The thumb of this prosthetic hand carries its own screw drive and swings with it. The part is the thumb's skeleton. Datum: the thumb pin; outwards is towards the thumb's tip.

- Bracket: fork 10.2 mm wide inside, 4 mm pin, in two bushes 5.5 mm outside and 4 mm long. Its horns stop the open thumb at a plane 10.5 mm outwards, 5.1 mm and more either side of the middle, 5.7 to 10.5 mm towards the thumb's back.
- Drive axis: 7 mm towards the thumb's back. Nut 8 mm across, its 2.5 mm link pin travelling between 17.1 and 6.4 mm outwards. It is pressed in with the nut at 17.1.
- Thrust washer seat: 35.6 mm outwards. Gearmotor: 10 mm across, from 46 mm; flange held by two 2 mm cross pins at 45 mm, 4.3 mm either side.
- M3 key screw at 21.6 mm and the cover's M2.5 screw at 32 mm, both from the palm side.
- The cover around it is 21 mm wide outside.
- Loads: 420 N drive thrust outwards; 100 N push on the open thumb, 80 mm out.
- 150 a year.

This piece ties pivot, drive and back stop together, so I mill it from one block of 7075 and ream its holes.

The block is 13 mm wide, which leaves 1.5 mm beside the 10 mm motor bore and ample room for the cover. The bore narrows to 8 mm at 35.6 mm for the nut. Drive thrust goes outwards into the flange, and so into the two cross pins. Four shear planes of 3.1 mm² carry 420 N at 33 MPa.

Towards the pin the block narrows to a 10 mm wide eye that fits the fork. The wide block's square end is the back stop. A 100 N push gives 8 N·m, or about 990 N at the horns' mid-height. On 13.6 mm² of contact that is 73 MPa, and the drive sees none of it.

With the nut drawn back, its link pin lies inside the block. A 3 mm hole right across lets a punch and an anvil reach it.

The part in CadQuery (millimetres):

```python
"""Thumb body. Origin in the middle of the thumb pin; outwards is -x, the thumb's back lies towards -y, and z runs along the pin."""

import math
import cadquery as cq

NUT_PIN_D = 2.5
PIN_D = 2
PLAY = 0.05
PRESS = 0.02
PIVOT_BUSH = (4, 5.5, 4)
FORK_W = 10
SEAT_R = 4.4
CRANK = 8
LINK = 11.5
DRIVE_Y = -7
BLOCK_X, BLOCK_Y, BLOCK_W, BLOCK_CHAMFER = (-53, -10.5), (-13.5, 1), 13, 3
NUT_D = 8
KEY_X = -21.6
LEDGE_X = -35.6
MOTOR_D = 10
MOTOR_X = -46
FLANGE_PIN = (MOTOR_X + PLAY + PIN_D / 2, 4.3)
THUMB_SCREW = (32, 0, -3.3)  # the cover's screw; here x is outwards and z towards the thumb's back
DRIVE_PIN = (CRANK / math.sqrt(2), -CRANK / math.sqrt(2))
LINK_ANGLE = math.degrees(math.asin((DRIVE_PIN[1] - DRIVE_Y) / LINK))
NUT_PIN_X, STROKE = DRIVE_PIN[0] - LINK * math.cos(math.radians(LINK_ANGLE)), 2 * DRIVE_PIN[0]


def belt(*circles):
    """A sketch bounded like a belt laid anticlockwise round circles (x, y, r); a negative r is a hollow, 0 a corner."""
    runs = []
    for (x, y, r), (u, v, s) in zip(circles, circles[1:] + circles[:1]):
        a = math.atan2(v - y, u - x) - math.acos((r - s) / math.hypot(u - x, v - y))
        runs.append((a, (x + r * math.cos(a), y + r * math.sin(a)), (u + s * math.cos(a), v + s * math.sin(a))))
    sketch = cq.Workplane("XY").moveTo(*runs[-1][2])
    for k, (x, y, r) in enumerate(circles):
        a, (b, end, onward) = runs[k - 1][0], runs[k]
        if r:
            middle = a + ((b - a) % math.tau if r > 0 else -((a - b) % math.tau)) / 2
            sketch = sketch.threePointArc((x + r * math.cos(middle), y + r * math.sin(middle)), end)
        sketch = sketch.lineTo(*onward)
    return sketch.close()


BLOCK_BORES = ((NUT_D, BLOCK_X[1] + 2.6), (MOTOR_D, LEDGE_X))  # diameter, where it ends

(x0, x1), (y0, y1) = BLOCK_X, BLOCK_Y

# the outline at the fork's width, and the wide block for motor, thrust bearing and nut
outline = belt(
    (x0, y1, 0),
    (x0, y0, 0),
    (x1, y0, 0),
    (x1 + 2.2, -4.9, -2.2),
    (-4.6, -4.9, -2.2),
    (0, 0, SEAT_R),
    (x1 + 1, y1 + 3, -3),
)
wide = cq.Workplane("XY").box(x1 - x0, y1 - y0, BLOCK_W).translate(((x0 + x1) / 2, (y0 + y1) / 2, 0))
body = (
    outline.extrude(FORK_W / 2, both=True)
    .union(wide)
    .edges("|X and <Y")
    .chamfer(BLOCK_CHAMFER)
)

# bores for nut and motor, open at the outer end
for d, end in BLOCK_BORES:
    body = body.cut(cq.Workplane("YZ", origin=(end, DRIVE_Y, 0)).circle(d / 2).extrude(-50))
body = body.faces("<X").edges("%CIRCLE").chamfer(0.3)

# pivot bush
body = body.cut(cq.Workplane("XY").circle(PIVOT_BUSH[1] / 2).extrude(FORK_W, both=True))

# flange pins, key and cover screw
top = cq.Workplane("XZ", origin=(0, y1, 0))
flange_pins = [(FLANGE_PIN[0], s * FLANGE_PIN[1]) for s in (1, -1)]
body = (
    body.cut(top.pushPoints(flange_pins).circle((PIN_D - PRESS) / 2).extrude(y1 - y0))
    .cut(top.center(KEY_X, 0).circle(3 / 2).extrude(4.5))
    .cut(top.center(-THUMB_SCREW[0], 0).circle(2.5 / 2).extrude(4.5))
)

# for the punch and the anvil that press the nut's pin
nut_pin_way = (
    cq.Workplane("XY")
    .center(NUT_PIN_X - STROKE, DRIVE_Y)
    .circle((NUT_PIN_D + 0.5) / 2)
    .extrude(BLOCK_W / 2, both=True)
)
result = body.cut(nut_pin_way)
```
